This rod links the piston of a shoulder balancer to the eye that pulls on the robot's arm. It only ever pulls: 22 kN at the most, several times a minute for years.

Measure from its lower end. The piston takes that end in a socket Ø28, 6 deep. The eye takes the upper end in a like socket, 10 deep, whose floor is 676 up. Each socket has an M16 thread on its axis, and both joints must be preloaded well above the pull, with about 160 N m. The rod slides through a 28 lip seal, a guide band and a wiper; at the shortest stroke the wiper's lip reaches 641 up. All three sit in a gland, which is to be slid on over the rod's upper end after the piston is fitted; the lips of seal and wiper are Ø27 when free. A bellows keeps most of the dust off. The eye is tightened with the rod drawn out. 80 a year.

The seal wants a hard, smooth, rustproof surface, so I use ground hardened shafting with 15 µm of hard chrome. It is 0.05 under 28, to enter both sockets.

Each end has an M16 thread 24 deep for a stud that enters 20. At 160 N m the stud draws the rod's end face against the socket's floor with about 55 kN, two and a half times the pull, so the joint stays shut. Threads on the outside of the rod would have cut the seal at fitting; instead each end has a slim cone, 3 long at 15°, to open the lip. Its tip is Ø26.35, and the free lip is Ø27; a cone half as long would end at Ø27.15 and fail to enter. In the piston's socket, 6 deep, that leaves 3 of the full diameter to centre the rod.

To hold the rod while the eye is tightened, there are two flats 22 across, from 648 to 662. That is above the wiper at its highest and 4 mm clear of the eye. Flats cut straight into the full rod would end in square steps, which would cut the seal on its way down from the upper end. So they lie in a neck of Ø26.35: the free lips pass 0.3 clear of every edge of the flats, and a cone at each end of the neck, like those at the rod's ends, opens them again. Neck and cones take up 644.5 to 665.5, between the wiper and the eye. A new seal goes on the same way, with the eye off and the piston left in place. In this neck flats 24 across would be only 10.9 wide; at 22 they give the spanner 14.5. The weakest section is there, where flats and threaded hole overlap: 22,000 N over 301 mm² is 73 MPa.

The part in build123d (millimetres):

```python
"""Piston rod. z runs up the balancer from its foot pin; the rod's lower end lies at z = 155."""

import math
from collections import namedtuple
from build123d import *

BALANCER_FOOT, BALANCER_HEAD = (-172, 335), (-188, 1255)      # from the shoulder
SLIDING = 0.05
LEAD_IN = 1
PITCH = {4: 0.7, 5: 0.8, 6: 1, 8: 1.25, 10: 1.5, 12: 1.75, 16: 2, 20: 2.5}
Holes = namedtuple("Holes", "plane points d depth kind pitch pilot sink lead")
Seat = namedtuple("Seat", "plane point face steps groove lead", defaults=(None, 5))      # lead: the height of the rough face
Band = namedtuple("Band", "plane point bore face lead", defaults=(4,))


def half_section(profile):
    """The face that is revolved about z: (radius, z) corners, or (radius, z, chamfer)."""
    return Face(Wire.make_polygon([(r, 0, z) for r, z in chamfered(profile)]))


def chamfered(profile):
    points = []
    for k, (r, z, *size) in enumerate(profile):
        if size:
            for other in (profile[k - 1], profile[(k + 1) % len(profile)]):
                way = Vector(other[0] - r, other[1] - z).normalized() * size[0]
                points.append((r + way.X, z + way.Y))
        else:
            points.append((r, z))
    return points


def turned(profile):
    with BuildPart() as piece:
        revolve(half_section(profile), Axis.Z)
    return piece.part


def near(z):
    return Plane.XY.offset(z)


def far(z):
    """The face at -z, seen from that side: its y runs downward."""
    return Plane((0, 0, -z), x_dir=(1, 0, 0), z_dir=(0, 0, -1))


def tapped(plane, points, size, depth, pilot=0, pitch=0, sink=None, lead=0):
    pitch = pitch or PITCH[size]
    return Holes(plane, points, size, depth, "tap", pitch, max(pilot, depth + 2 * pitch), sink, lead)


def pilot_size(holes):
    return {"tap": round(holes.d - holes.pitch + 1e-3, 1), "ream": holes.d - 0.2, "drill": holes.d}[holes.kind]


def hole_cutter(holes, run_out):
    """With run_out, a blind thread up to M12 ends in the cone that the lead of its tap leaves."""
    r, core, top = holes.d / 2, pilot_size(holes) / 2, holes.lead
    mouth = [(holes.sink[0] / 2, top), (holes.sink[0] / 2, -holes.sink[1]), (r, -holes.sink[1])] if holes.sink else [(r, top)]
    below = [(core, -depth) for depth in sorted({holes.depth, holes.pilot})] if core < r else []
    tapers = run_out and holes.d <= 12 and holes.kind == "tap" and holes.pilot == holes.depth + 2 * holes.pitch
    end = [(r, 0.5 - holes.depth), below[-1]] if tapers else [(r, -holes.depth), *below]
    return turned([(0, top), *mouth, *end, (0, -holes.pilot - 0.6 * core)])


def seat_cutter(seat):
    points, level = [(0, seat.lead), (seat.face / 2, seat.lead), (seat.face / 2, 0)], 0
    for k, (d, depth) in enumerate(seat.steps):
        points.append((d / 2, -level) if k else (d / 2, 0, LEAD_IN))
        if seat.groove and not k:
            size, start, width = seat.groove
            points += [(d / 2, -start), (size / 2, -start), (size / 2, -start - width), (d / 2, -start - width)]
        points.append((d / 2, -depth))
        level = depth
    return turned([*points, (0, -level)])


def face_cutter(feature):
    if isinstance(feature, Seat):
        return seat_cutter(feature)
    if isinstance(feature, Band):
        return turned([(feature.bore / 2, 0), (feature.face / 2, 0), (feature.face / 2, feature.lead), (feature.bore / 2, feature.lead)])
    return Solid.make_box(*feature.size, feature.lead, Plane((-feature.size[0] / 2, -feature.size[1] / 2, 0)))


def machine(features, run_out=False):
    """Cuts a table of faced pads and bands, bored seats and holes from the piece that is being built."""
    faces = [f.plane.location * Pos(*f.point) * face_cutter(f) for f in features if not isinstance(f, Holes)]
    holes = [f.plane.location * Pos(*point) * cutter for f in features if isinstance(f, Holes) for cutter in [hole_cutter(f, run_out)] for point in f.points]
    for cutters in (faces, holes):
        if cutters:
            add(cutters, mode=Mode.SUBTRACT)


BALANCER_LENGTH = math.dist(BALANCER_FOOT, BALANCER_HEAD)
PISTON_ROD = 28
HEAD_NECK = 85
ROD_SOCKET = 10
HEAD_SPIGOT = (48, 14)
PISTON_TO = 161
PISTON_SOCKET = 6
STUD_TAP = 24
ROD_FLATS = (22, 803, 817)
ROD_NECK = (802.5, 817.5)                 # the flats lie in it, where the free lips of seal and wiper don't reach
HEAD_END = HEAD_NECK + HEAD_SPIGOT[1]
ROD_FROM, ROD_TO, ROD_R = PISTON_TO - PISTON_SOCKET, BALANCER_LENGTH - HEAD_END + ROD_SOCKET, (PISTON_ROD - SLIDING) / 2
ROD_CONE = (0.8, 3)                       # 15 degrees at each end of rod and neck, to lead the seal on
PISTON_ROD_PROFILE = [(0, ROD_FROM), (ROD_R - ROD_CONE[0], ROD_FROM), (ROD_R, ROD_FROM + ROD_CONE[1]), (ROD_R, ROD_NECK[0] - ROD_CONE[1]), (ROD_R - ROD_CONE[0], ROD_NECK[0]),
                      (ROD_R - ROD_CONE[0], ROD_NECK[1]), (ROD_R, ROD_NECK[1] + ROD_CONE[1]), (ROD_R, ROD_TO - ROD_CONE[1]), (ROD_R - ROD_CONE[0], ROD_TO), (0, ROD_TO)]
PISTON_ROD_FEATURES = [tapped(plane, [(0, 0)], 16, STUD_TAP) for plane in (near(ROD_TO), far(-ROD_FROM))]

across, low, high = ROD_FLATS
with BuildPart() as rod:
    revolve(half_section(PISTON_ROD_PROFILE), Axis.Z)
    with Locations((0, 0, low)), PolarLocations(across / 2, 2):
        Box(PISTON_ROD, PISTON_ROD, high - low, align=(Align.MIN, Align.CENTER, Align.MIN), mode=Mode.SUBTRACT)
    machine(PISTON_ROD_FEATURES)

result = rod.part
```
